This is the floor of an indoor robot's electronics bay; ten a year. Origin: centre of its top face; x right, y ahead.

It bolts up against the deck: a ring of 244 mm bore, five M5 at radius 148, from 18° every 72°; outside limit radius 158. Midway between the bolts the ring has pockets, 64° wide from radius 130 outward and 29 mm deep; they take the nuts of the relay and the left fuse. Caster wheels swing 16 mm below the top face, and a cross beam lies 13 mm below it, from y 84 to 100.

On top:
- battery (1 kg), M3 pillars at x ±10, y 7 and −103
- controller, M2.5 at x ±66, y 39 and 81
- filter boards, M2.5 at x ±18.5 and ±41.5, y 91
- stop board, M2.5 at x 76.5 and 99.5, y −57.5 and −14.5

Below, M3:
- power bank (±55, 46)
- fuses (−58, −124), (45, −101)
- relay (106, 86)
- battery connector, body 8.4 × 16, at (−92, −48), screws 12.5 either side along y

Cable grommets for 18 mm holes: (±94, 2), (80, −75). Bare boards must not short, and the bay needs air. Total load 20 N.

Bare boards and live connectors share this plate, so it should insulate. I use 5 mm cast acrylic, which also suits the standard grommets. All features are flat, so it is laser cut.

Strength is no issue. Taken as a strip 135 mm wide across the 244 mm opening, 20 N at the middle makes 1.2 N m, or about 2 MPa. Being 5 mm thick, it leaves 11 mm above the caster wheels and 8 mm above the cross beam for screw heads.

The disc fills the full 158 mm radius, which leaves 10 mm outside the bolt centres. Bolt holes are 5.5 mm. The small screw holes, 3.4 mm for M3 and 2.9 mm for M2.5, are drilled in a jig after cutting.

Four slots of 40 × 5 mm let air in, two beside the battery's front edge and two near the front. The connector's opening has 0.3 mm of play all round.

The model, in CadQuery:

```python
"""Round plate. z = 0 is its underside; the brief's origin, on the top face, lies at z = 5."""

from math import cos, radians, sin
import cadquery as cq

CASTER_H, CASTER_SEAT = 100, 4  # the usual mounting height of a 75 mm stem caster, and how far it is sunk into the deck
DECK_Z = CASTER_H - CASTER_SEAT  # the deck's lower edge above the floor
BELLY, BELLY_R, BOLT_CIRCLE = 9, 158, 148
CASTER_PLACES = [270 + 72 * k for k in range(5)]
PLATE_R, PLATE_T = BELLY_R, 5
PLATE_TOP = DECK_Z - BELLY
PLATE_Z = PLATE_TOP - PLATE_T
PLATE_BOLTS = [(BOLT_CIRCLE * cos(radians(a + 36)), BOLT_CIRCLE * sin(radians(a + 36))) for a in CASTER_PLACES]
VENT, VENTS = (40, 5), [(-48, 6), (48, 6), (-23, 107), (23, 107)]
GROMMET = (14, 18, 22)
GROMMETS = [(-94, 2), (94, 2), (80, -75)]
BATTERY_Y = -48
BANK_Y = 46
FOOT_HOLE = 55
BRACKET_HOLES = (-10, 10)
SHORT_POST = 12
TALL_POST = 25
BOARD_Z = PLATE_TOP + SHORT_POST
CONTROLLER_Y = 60
CONTROLLER_HOLES = [(x, y) for x in (-66, 66) for y in (-21, 21)]  # take the hole pattern from the bought board
HEADER_X = 30
HEADER_Y = 20
FILTER_SOCKET_Y = 11
FILTER_HOLES = [(x, FILTER_SOCKET_Y) for x in (-11.5, 11.5)]  # turned round on its header, the board misses its posts
STOP_BOARD_AT = (88, -36)
STOP_HOLES = [(x, y) for x in (-11.5, 11.5) for y in (-21.5, 21.5)]
XT60_AT = (-92, -48)
XT60_HOLES = (-12.5, 12.5)
XT60_BODY = (16, 8.4)
FUSE_AT, CHARGE_FUSE_AT, FUSE_TAB = (-58, -112), (45, -113), 12
RELAY_AT = (106, 34)
RELAY = (28, 43, 28)
RELAY_TAB = 9


def standing(x, y, z, turn=0):
    return cq.Location(cq.Vector(x, y, z), cq.Vector(0, 0, 1), turn)


def hung(x, y, z, turn=0):
    """A place under the round plate: what stands on z = 0 hangs down from it."""
    return standing(x, y, z, turn) * cq.Location(cq.Vector(0, 0, 0), cq.Vector(0, 1, 0), 180)


def spots(place, holes):
    return [(place * cq.Location(cq.Vector(*hole))).toTuple()[0][:2] for hole in holes]


ON_CONTROLLER, ON_STOP_BOARD = standing(0, CONTROLLER_Y, BOARD_Z), standing(*STOP_BOARD_AT, BOARD_Z)
ON_BATTERY = standing(0, BATTERY_Y, PLATE_TOP, 90)
ON_BANK, ON_XT60, ON_RELAY = hung(0, BANK_Y, PLATE_Z, 180), hung(*XT60_AT, PLATE_Z, 90), hung(*RELAY_AT, PLATE_Z)
ON_FUSES = [hung(*FUSE_AT, PLATE_Z, 180), hung(*CHARGE_FUSE_AT, PLATE_Z)]
FILTERS = [ON_CONTROLLER * standing(s * HEADER_X, HEADER_Y, TALL_POST - SHORT_POST) for s in (-1, 1)]
SHELF_POSTS = spots(ON_CONTROLLER, CONTROLLER_HOLES)
STOP_POSTS = spots(ON_STOP_BOARD, STOP_HOLES)
FILTER_POSTS = [spot for place in FILTERS for spot in spots(place, FILTER_HOLES)]
PILLARS = spots(ON_BATTERY, [(s * FOOT_HOLE, y) for s in (-1, 1) for y in BRACKET_HOLES])
BRACKET_SCREWS = (spots(ON_BANK, [(s * FOOT_HOLE, 0) for s in (-1, 1)]) + spots(ON_XT60, [(x, 0) for x in XT60_HOLES])
                  + [spots(place, [(0, FUSE_TAB)])[0] for place in ON_FUSES] + spots(ON_RELAY, [(0, RELAY[1] + RELAY_TAB)]))
PLATE_DRILLED = {3.4: PILLARS + BRACKET_SCREWS, 2.9: SHELF_POSTS + STOP_POSTS + FILTER_POSTS}


def round_plate():
    vents = cq.Workplane("XY").pushPoints(VENTS).slot2D(*VENT).extrude(PLATE_T)
    xt60 = (
        cq.Workplane("XY")
        .box(XT60_BODY[1] + 0.6, XT60_BODY[0] + 0.6, PLATE_T, centered=(True, True, False))
        .edges("|Z").fillet(1)
        .translate((*XT60_AT, 0))
    )
    return (
        cq.Workplane("XY")
        .circle(PLATE_R).extrude(PLATE_T)
        .cut(vents)
        .cut(xt60)
        .faces(">Z").workplane(origin=(0, 0, PLATE_T)).tag("top")
        .pushPoints(PLATE_BOLTS).hole(5.5)
        .workplaneFromTagged("top")
        .pushPoints(GROMMETS).hole(GROMMET[1])
    )


plate = round_plate()
for d, places in PLATE_DRILLED.items():
    plate = plate.workplaneFromTagged("top").pushPoints(places).hole(d)

result = plate
```
